A solenoid vacuum valve needs the rod that joins its magnet's plunger to the poppet, and that also carries gas from the port below the poppet into the bellows round the rod. With the valve shut, and heights taken from the lower mouth of the poppet's 8 mm bore, that bore ends at 3.75 mm, a fixed plastic bearing of 8 mm bore spans 17.3 to 23.3 mm, and a fixed 11 mm cup runs from 39.3 mm to the plunger's underside at 43.8 mm, where an 8 mm bore goes 10 mm deep. The rod lifts 4 mm under an estimated 104 N, keeps the plunger centred, and must vent the bellows, the cup and the plunger's bore in every position, ungreased, down to 1 × 10⁻⁶ Pa and at 5 to 60 °C; 3,000 are needed a year.

The rod has to pull, guide and vent at once, so it is a tube, turned from stainless 304, which can be welded to both neighbours and needs no coating in the vacuum.

The journal is 7.94 mm, which gives 0.06 mm play in the bearing and lets the end slide into the poppet. The top 8 mm measures 8.02 mm and is pressed into the plunger's bore, so the fit centres the plunger before welding. Journal and press fit are ground together to keep them in line.

A 5 mm bore runs right through and vents the plunger's bore. Two 3 mm cross holes open it sideways, at 8 and 40 mm. With the valve open, the lower hole's top edge is at 9.5 + 4 = 13.5 mm, still below the bearing at 17.3 mm. The upper one serves the cup.

The weakest section, at a cross hole, keeps about 21 mm²: 104 / 21 = 5 MPa from the magnet's pull.

CAD program (FreeCAD, mm):

```python
"""Stem. z = 0 is the poppet's end."""

import FreeCAD as App
import Part
from FreeCAD import Vector

EDGE = 0.3  # broken edges
LEAD_IN = 0.6  # where pieces are pushed together
SEAT_Z = 37  # this and the other _Z heights count from the valve's bottom face, valve shut
RIM_GAP = 0.15  # between the poppet's rim and its seat, valve shut
RETAINER_H = 2.55
RUN = 0.06
STEM_D, STEM_BORE = 8, 5  # hollow: it vents the bellows to the bottom port
STEM_GRIP, STEM_PRESS = 8, 0.02  # its end is pressed into the plunger, which it centres
CROSS_HOLE_D, CROSS_HOLES = 3, (8, 40)  # into the bellows, and into the room of the plunger
PLUNGER_Z = 83.5
POPPET_Z = SEAT_Z + RIM_GAP
STEM_Z = POPPET_Z + RETAINER_H
STEM_L = PLUNGER_Z + STEM_GRIP - STEM_Z

journal, grip = STEM_D - RUN, STEM_D + STEM_PRESS
stem = Part.makeCone(journal / 2 - EDGE, journal / 2, EDGE).multiFuse([
    Part.makeCylinder(journal / 2, STEM_L - STEM_GRIP - EDGE, Vector(0, 0, EDGE)),
    Part.makeCylinder(grip / 2, STEM_GRIP - LEAD_IN, Vector(0, 0, STEM_L - STEM_GRIP)),
    Part.makeCone(grip / 2, (grip - LEAD_IN) / 2, LEAD_IN, Vector(0, 0, STEM_L - LEAD_IN)),
]).removeSplitter()

stem = stem.cut(Part.makeCylinder(STEM_BORE / 2, STEM_L + 2, Vector(0, 0, -1)))
for z in CROSS_HOLES:
    stem = stem.cut(Part.makeCylinder(CROSS_HOLE_D / 2, 2 * STEM_D, Vector(0, -STEM_D, z), Vector(0, 1, 0)))

result = stem
Part.show(result)
```
